We need the shaft that carries a bicycle pedal from its crank. Distances run outward from the crank's face, in mm.

- Crank: 9/16 inch × 20 right-hand thread, eye 14 deep. A 15 mm spanner, jaws 8 thick, works in the 13 gap before the pedal body.
- Seal: its lip rubs at about 16 and needs a 16 diameter surface. The seal's back is at 14; stay clear of it.
- Crank-end bearing: 13 balls of 3.175 on a 14.25 circle, centres at 24. The shaft is their inner race and stops the body moving toward the crank.
- Body bore: 13 at 27, narrowing to 11.2 at 62.
- Outer end: a cone, a washer and a nut, threaded 7.94 × 0.98, fill 98.7 to 115.2. The washer's tab is 1.8 wide, reaches to 2.9 from the axis, and must not turn.
- A cap closes the bore at 122.5.

Load: 1,500 N once, 800 N repeatedly, at 67. Rain and salt. 300,000 a year.

The shaft needs a hard ball track and a tough core, so it is 16MnCr5, case-hardened all over. It is cold headed with rolled threads; the track and seal land are ground, and the outside is black zinc plated.

The worst section is the 12.6 mm neck under the crank thread: 1,500 × 68 / 196 mm³ = 520 MPa, against a core yield of about 650. A 1 mm radius eases its corner.

A 19 mm collar clamps on the crank and ends 0.5 mm short of the seal. Its flats are 14.9 mm across and 9.5 mm long.

The ball track has a 1.72 mm radius, a little over the ball's 1.59, and runs into an 11 mm shank. There 1,500 × 43 / 131 mm³ gives 494 MPa; 9 mm would give 900.

The shank tapers to the 7.94 mm tip as the moment falls, which also keeps it clear of the narrowing bore. A keyway 2 mm wide and 1.3 mm deep runs 12 mm in from the tip for the washer's tab.

CAD program (CadQuery, mm):

```python
"""Spindle. From the crank end: thread, relief, collar with flats, seal land with a lead-in, ball track, shank and slotted tip. All of it is case-hardened.
The origin lies 67 mm outward from the crank's face, and z runs toward the crank."""

from math import radians, sqrt, tan
import cadquery as cq

INNER_SEAT_Z = 40
BALL_D = 3.175
BALL_PLAY = 0.03
CUP_T = 1.4
CUP_BORE = 17.5
CUP_R = 1.7
TRACK_R, LAND_D = 1.72, 16
CRANK_D = 14.29
TOP_Z, THREAD_L, CHAMFER = 80.5, 9.5, 0.6
RELIEF_D, RELIEF_R = 12.6, 1                    # just under that thread's root
COLLAR_D, COLLAR_Z, COLLAR_L, COLLAR_R = 19, 67, 13.5, 0.4
FLATS, FLAT_L, RUNOUT_ANGLE = 14.9, 9.5, 30     # for a 15 mm spanner
SHANK_D, TAPER_Z = 11, 35
TIP_D = 7.94
TIP_Z, TIP_L = -49, 20
KEY_W, KEY_DEPTH, KEY_L = 2, 1.3, 12
CUP_CENTRE, TRACK_CENTRE = CUP_BORE / 2 - CUP_R, SHANK_D / 2 + TRACK_R
SPAN = CUP_R + TRACK_R - BALL_D - BALL_PLAY
DROP = sqrt(SPAN**2 - (TRACK_CENTRE - CUP_CENTRE) ** 2)
SHOULDER_RISE = CUP_T + CUP_R - DROP + TRACK_R
SHOULDER_Z = INNER_SEAT_Z + SHOULDER_RISE


def slope(angle):
    return tan(radians(angle))


thread, relief, collar, land, shank, tip = (d / 2 for d in (CRANK_D, RELIEF_D, COLLAR_D, LAND_D, SHANK_D, TIP_D))
foot, flat_z = COLLAR_Z - COLLAR_L, COLLAR_Z - FLAT_L

spindle = (
    cq.Workplane("XZ")
    .moveTo(TRACK_CENTRE, SHOULDER_Z)
    .threePointArc(
        (TRACK_CENTRE - TRACK_R * sqrt(0.5), SHOULDER_Z - TRACK_R + TRACK_R * sqrt(0.5)),
        (shank, SHOULDER_Z - TRACK_R),
    )
    .polyline(
        [
            (shank, TAPER_Z), (tip, TIP_Z + TIP_L + 2), (tip, TIP_Z + CHAMFER), (tip - CHAMFER, TIP_Z), (0, TIP_Z),
            (0, TOP_Z), (thread - CHAMFER, TOP_Z), (thread, TOP_Z - CHAMFER), (thread, TOP_Z - THREAD_L),
            (relief, TOP_Z - THREAD_L - thread + relief), (relief, COLLAR_Z), (collar, COLLAR_Z), (collar, foot), (land, foot),
            (land, SHOULDER_Z + 1), (land - 0.5, SHOULDER_Z),
        ],
        includeCurrent=True,
    )
    .close()
    .revolve(360, (0, 0, 0), (0, 1, 0))
)
spindle = spindle.edges("%CIRCLE").filter(lambda e: abs(e.radius() - collar) < 0.1).fillet(COLLAR_R)
spindle = spindle.edges("%CIRCLE").filter(lambda e: abs(e.radius() - relief) < 0.1).fillet(RELIEF_R)

flat = (
    cq.Workplane("YZ")
    .polyline([
        (FLATS / 2, TOP_Z),
        (FLATS / 2, flat_z),
        (COLLAR_D, flat_z - (COLLAR_D - FLATS / 2) / slope(RUNOUT_ANGLE)),
        (COLLAR_D, TOP_Z),
    ])
    .close()
    .extrude(COLLAR_D, both=True)
)
keyway = (
    cq.Workplane("XZ")
    .workplane(offset=tip - KEY_DEPTH)
    .center(0, TIP_Z)
    .slot2D(2 * KEY_L, KEY_W, 90)
    .extrude(tip)
)

result = spindle.cut(flat).cut(flat.mirror("XZ")).cut(keyway)
```
